In a mower's deck lift, one bar links the upper ends of two cranks and makes them swing together, through about 98 degrees. The cranks hang below it on 12 mm pins 326 mm apart, each with a hub 34 mm long. From the rear pin, a gas spring's 8 mm pin lies 208 mm forward and 2 mm down. An actuator pushes along the bar with up to 2,000 N, at a trunnion 193 mm forward and 48 mm up. The trunnion's two ears are welded to the bar's sides, with their inner faces 42 mm apart. It all works in the open, in dust and wet grass. The yearly quantity is 600.

The cranks must swing inside the bar, and the ears need flat sides 42 mm apart. A channel that is open underneath gives both: 42 mm wide outside, with 36 mm inside for the 34 mm hubs.

It is laser-cut from 3 mm S235 and folded twice. The web lies 25 mm above the pins and the legs end 13 mm below them. The bar runs 18 mm past each pin, 362 mm in all.

The thrust acts 48 mm above the pins, so it tips the bar: 2,000 N x 0.048 m = 96 N m, held by 294 N at each pin. Bending peaks under the trunnion at 57 N m, or about 28 MPa, plus 6 MPa of direct load.

Holes are 12.3 mm for the cranks and 8.3 mm for the gas spring, with a second 8.3 mm pair 40 mm further forward. All are cut in the flat blank. Nothing in the lift uses the second pair, and a pin through it would strike the front crank near the top of the lift, so it should be left out. Welding comes next, then powder coating.

The part in build123d (millimetres):

```python
"""Lift bar. x runs forward from midway between the two crank pins, and z up from their axes.

PIVOT_X, PIVOT_Z, STRUT_HIGH and BAR_HOLE_X are places on the mower, from which the bar's own are worked out.
"""

from build123d import *

PLATE = 3
PIVOT_X = (-60, 266)
PIVOT_Z = 269
UPPER = (2, 68)
PIN_HOLE = 12.3
SMALL_HOLE = 8.3
BAR_W, BAR_UP, BAR_DOWN, BAR_END, BAR_HOLE_X = 42, 25, 13, 18, 190
STRUT_HIGH = (150, 335)
UPPER_Z = PIVOT_Z + UPPER[1]
BAR_MID, BAR_PINS = sum(PIVOT_X) / 2 + UPPER[0], PIVOT_X[1] - PIVOT_X[0]


def bent(points, gauge, plane, inside=None):
    """Section of a folded sheet along its middle line; the inside radius is one thickness unless it is given."""
    with BuildSketch(plane) as sketch:
        with BuildLine():
            FilletPolyline(*points, radius=(inside or gauge) + gauge / 2)
        trace(line_width=gauge)
    return sketch.sketch


def holes(points, diameter, plane=Plane.XY, depth=None):
    """Round holes square to the plane: through, or so deep under it."""
    with BuildSketch(plane, mode=Mode.PRIVATE) as sketch:
        with Locations(*points):
            Circle(diameter / 2)
    extrude(sketch.sketch, depth or 2000, dir=-plane.z_dir, both=not depth, mode=Mode.SUBTRACT)


half, top = (BAR_W - PLATE) / 2, BAR_UP - PLATE / 2
with BuildPart() as part:
    extrude(bent([(-half, -BAR_DOWN), (-half, top), (half, top), (half, -BAR_DOWN)], PLATE, Plane.YZ), BAR_PINS / 2 + BAR_END, both=True)
    holes([(-BAR_PINS / 2, 0), (BAR_PINS / 2, 0)], PIN_HOLE, Plane.XZ)
    holes([(x - BAR_MID, STRUT_HIGH[1] - UPPER_Z) for x in (STRUT_HIGH[0], BAR_HOLE_X)], SMALL_HOLE, Plane.XZ)

result = part.part
```
